A joint drive's input shaft runs in a 688 ball bearing, 8 × 16 × 5 mm. The gear pushes and pulls the shaft with up to 82 N, and the bearing must not move either way.

Take the bearing's inner end face as datum. The bearing sits against a lip at its far end, and its face stands 0.2 mm proud of the housing's shoulder. Round it is a recess 29.6 mm across, open on the gear's side. Three countersunk M3 holes on a 23 mm circle come through the housing from the far side, the only side a screwdriver reaches.

The bearing's inner ring and seal reach 13 mm across. A 10.5 mm spacer turns with the shaft, and a turning hub, 21 mm across, begins 2.5 mm from the datum. There is grease and no water. We need 120 a year.

The bearing needs a clamp that touches only its outer ring and fits in the 2.5 mm before the turning hub.

A flat ring of 2 mm does it and leaves 0.5 mm to the hub. Its 13.5 mm bore clears the inner ring and seal, and overlaps the 16 mm outer ring by 1.25 mm all round. Because the bearing stands 0.2 mm proud, the ring presses on it and never lands on the housing.

Screws can only come from the far side, so the threads are in the ring: three M3 on a 23 mm circle. Two millimetres give four turns of thread. At 82 N each screw carries 27 N, which steel threads take easily. In aluminium so short a thread would strip sooner when tightened.

The outside is 29 mm, 0.3 mm clear of the recess on each side. I laser-cut it from stainless sheet, which needs no coating inside the gear, then tap it in a jig and deburr it.

CAD program (CadQuery, mm):

```python
"""Bearing plate. It takes the gear's pull on the shaft, 82 N at peak torque. The face at z = 2 presses on the bearing, at the brief's datum; the face at z = 0 looks toward the hub."""

import cadquery as cq

KEEPER_D = 29
KEEPER_T = 2
KEEPER_PCD = 23
LIP_D = 13.5

result = (
    cq.Workplane("XY")
    .circle(KEEPER_D / 2)
    .circle(LIP_D / 2)
    .extrude(KEEPER_T)
    .cut(
        cq.Workplane("XY")
        .polarArray(KEEPER_PCD / 2, 90, 360, 3)
        .circle(3 / 2)
        .extrude(KEEPER_T)
    )
)
```
